The front of a guitar's bridge, the side toward the neck, shows a bare dark wooden face 88 mm wide and 8 mm high, standing upright on the top. It needs a pearl-like covering to match the neighbouring trim, which finishes 9 mm above the top at both ends of the bridge and on the block behind. Strings pass over it 11 mm above the top and must never touch it; it bears no load apart from a player's hand and sweat, and 12 are wanted a year at little cost.

This is a facing, so it can be as thin as the material allows. I cut it by laser from 1 mm pearl acetate: flat sheet of even thickness, unharmed by sweat, and cheap next to natural shell of that length.

The outline is a plain rectangle, 88 x 9 mm. The width covers the wooden face from end to end. The height is 1 mm more than the wood's, so the top edge lines up with the trim at both ends, and it still leaves 2 mm under the strings. Glue over the lower 8 mm of the back holds it, so there are no holes; the last 1 mm stands free above the wood. I leave the surface without engraving.

The model, in FreeCAD:

```python
"""Apron: the facing on the bridge's front, drawn lying flat.

x runs along the bridge, y is upward once it is fitted, and z is the thickness.
The origin is the middle of the piece, 4.5 mm above the guitar's top.
"""

import FreeCAD as App
import Part
from FreeCAD import Vector

BRIDGE_W = 88
BRIDGE_H = 8
SHELL_T = 1

apron_h = BRIDGE_H + SHELL_T

result = Part.makeBox(
    BRIDGE_W, apron_h, SHELL_T, Vector(-BRIDGE_W / 2, -apron_h / 2, -SHELL_T / 2)
)
Part.show(result)
```
